A patrol car's shell needs a domed cover over its sloping back, styled as a rear window. Nobody looks through it.

Positions in mm from the floor midway between the axles, x forward, z up:
- The outer surface is supplied as data.
- The lower edge lies in a plane through x -510, z 600 that rises forward at 26°. The side panels end flush against it there, up to about x -205. Forward of that, the side windows' rear ends pass behind it, 4.4 inside the outer surface.
- The tail panel's top edge passes behind the lower edge by about 9 in the middle, narrowing to next to nothing 125 to each side, and lies 4.4 inside the outer surface.
- The roof panel's rear edge runs just ahead of the front edge, at about x -107. A roof housing and its seal cover that joint.
- The dome is about 450 long, 400 wide and 70 deep.
- Sun, rain and hose water; 50 a year.

Since it needn't be clear, this can be the same weatherproof ASA as a painted body panel. A shallow dome of this size forms easily over a routed tool, pulled square to the plane of its lower edge, and one trim cut in that plane finishes the rim.

The sheet ends up 4.2 mm thick. With a 0.2 mm bond line that fills the 4.4 mm down to the tail panel, so the tail's edge supports the dome from behind, but only round the middle: the lap is about 9 mm there and next to nothing 125 mm to each side, too little to bond. Before the tail panel is made, its top edge must be raised to lap the rim by 15 mm all the way across.

Along the side panels it simply butts against them; further forward the side windows' rear ends lie behind its rim. At the roof it stops about 4 mm short of the roof panel. The roof joint is hidden and sealed by the housing; the side joints need a strap of their own. There are no holes or flanges.

CAD program (build123d, mm):

```python
"""Rear window."""

from functools import cache
from build123d import *

WATERLINES = [
    (60, -604, (-598, 200), (-592, 340), (-520, 354), (-250, 354), (130, 354), (170, 334), (190, 338), (205, 344), (240, 350), (440, 350), (655, 342), (655, 200), 664),
    (120, -604, (-598, 200), (-592, 340), (-520, 354), (-250, 354), (50, 354), (100, 318), (150, 326), (185, 338), (235, 350), (440, 350), (668, 346), (668, 200), 676),
    (180, -606, (-600, 200), (-594, 340), (-520, 354), (-270, 355), (-20, 355), (25, 306), (110, 314), (178, 332), (232, 350), (440, 350), (672, 346), (672, 200), 680),
    (240, -604, (-598, 200), (-592, 338), (-520, 354), (-300, 356), (-80, 356), (-35, 297), (80, 304), (182, 320), (240, 350), (440, 350), (660, 346), (668, 200), 678),
    (264, -568, (-563, 190), (-560, 318), (-505, 354), (-310, 356), (-102, 356), (-55, 293), (70, 300), (188, 315), (250, 350), (440, 350), (645, 346), (664, 200), 676),
    (320, -570, (-565, 180), (-552, 290), (-485, 350), (-330, 356), (-158, 356), (-105, 284), (50, 294), (200, 303), (285, 348), (440, 350), (595, 343), (645, 190), 672),
    (376, -567, (-562, 170), (-544, 272), (-472, 340), (-355, 354), (-220, 354), (-155, 276), (30, 287), (225, 292), (335, 342), (440, 348), (535, 336), (630, 170), 670),
    (404, -564, (-558, 165), (-538, 264), (-468, 330), (-370, 348), (-255, 348), (-185, 271), (20, 284), (230, 284), (345, 268), (440, 256), (530, 226), (626, 128), 668),
    (448, -560, (-552, 158), (-526, 254), (-464, 314), (-390, 334), (-305, 330), (-225, 266), (10, 278), (228, 276), (345, 260), (445, 242), (536, 205), (626, 118), 666),
    (482, -552, (-540, 140), (-504, 222), (-448, 258), (-385, 270), (-318, 270), (-235, 260), (0, 272), (220, 270), (340, 256), (445, 238), (548, 204), (632, 120), 666),
    (540, -524, (-515, 85), (-466, 158), (-418, 198), (-365, 224), (-300, 239), (-215, 250), (-10, 260), (200, 256), (325, 246), (440, 230), (552, 198), (626, 115), 656),
    (610, -514, (-505, 68), (-458, 136), (-406, 182), (-352, 210), (-288, 227), (-205, 238), (-20, 246), (170, 242), (290, 232), (398, 218), (508, 190), (576, 112), 596),
    (680, -468, (-459, 63), (-421, 124), (-376, 168), (-328, 197), (-270, 213), (-193, 224), (-35, 230), (118, 226), (215, 218), (305, 207), (410, 186), (462, 112), 476),
    (738, -400, (-393, 60), (-364, 118), (-328, 160), (-286, 186), (-240, 201), (-175, 210), (-45, 214), (65, 211), (135, 206), (200, 199), (278, 184), (326, 112), 340),
    (778, -305, (-300, 55), (-282, 108), (-256, 148), (-226, 174), (-195, 190), (-150, 198), (-55, 200), (15, 198), (55, 196), (92, 191), (138, 178), (175, 108), 186),
    (795, -225, (-222, 45), (-212, 90), (-196, 125), (-178, 150), (-155, 165), (-122, 172), (-60, 174), (-18, 173), (5, 171), (25, 165), (48, 148), (70, 90), 76),
    (795, -140, (-139, 22), (-135, 44), (-129, 62), (-120, 75), (-108, 84), (-90, 88), (-58, 88), (-35, 88), (-22, 86), (-10, 81), (0, 70), (9, 40), 11),
]
WALL = 4.2
OUTER = (0, -WALL)
BELT_START, BELT_SLOPE = (-510, 0, 600), 26  # the rear window's rim
CUT, KEEP = Mode.SUBTRACT, Mode.INTERSECT


def fair(t):
    """Weights of four neighbouring points of a waterline at t, and their slopes."""
    weights = ((1 - t) ** 3, 3 * t**3 - 6 * t * t + 4, -3 * t**3 + 3 * t * t + 3 * t + 1, t**3)
    slopes = (-3 * (1 - t) ** 2, 9 * t * t - 12 * t, -9 * t * t + 6 * t + 3, 3 * t * t)
    return [w / 6 for w in weights], [s / 6 for s in slopes]


@cache
def skin_sections():
    """Three sections for each waterline: the skin's points round the body, each with its outward normal."""
    net = []
    for z, tail, *side, nose in WATERLINES:
        half = [(tail, 0, z), *((x, y, z) for x, y in side), (nose, 0, z)]
        net.append(half + [(x, -y, z) for x, y, z in half[-2:0:-1]])
    past = lambda end, before: [tuple(2 * p - q for p, q in zip(a, b)) for a, b in zip(end, before)]
    net = [past(net[0], net[1]), *net, past(net[-1], net[-2])]
    count, spans = len(net[0]), len(WATERLINES) - 1

    def point(u, v):
        i, j = int(u), min(int(v), spans - 1)
        (wu, su), (wv, sv) = fair(u - i), fair(v - j)
        mix = lambda f, g: Vector(*(sum(f[a] * g[b] * net[j + b][(i + a - 1) % count][k] for a in range(4) for b in range(4)) for k in range(3)))
        return mix(wu, wv), mix(wu, sv).cross(mix(su, wv)).normalized()

    return [[point(i / 3, j / 3) for i in range(3 * count)] for j in range(3 * spans + 1)]


@cache
def skin(out=0.0):
    """The whole body as one solid, grown by out."""
    rows = [[p + n * out for p, n in row] for row in skin_sections()]
    rows[0] = [Vector(p.X, p.Y, WATERLINES[0][0] - out) for p in rows[0]]
    return Solid.make_loft([Wire([Edge.make_spline(row, periodic=True, parameters=list(range(len(row) + 1)))]) for row in rows])


BELT = Plane(origin=BELT_START).rotated((0, -BELT_SLOPE, 0))


def panel(outline, view, layer, depth=600):
    """One layer of the skin, trimmed to an outline that is drawn in a view."""
    outside, inside = skin(layer[0]), skin(layer[1])
    with BuildPart() as formed:
        with BuildSketch(view):
            add(outline)
        extrude(amount=depth)
        add(outside, mode=KEEP)
        add(inside, mode=CUT)
    return formed.part


with BuildSketch() as outline:
    Rectangle(1200, 600)

result = panel(outline.sketch, BELT, OUTER)
```
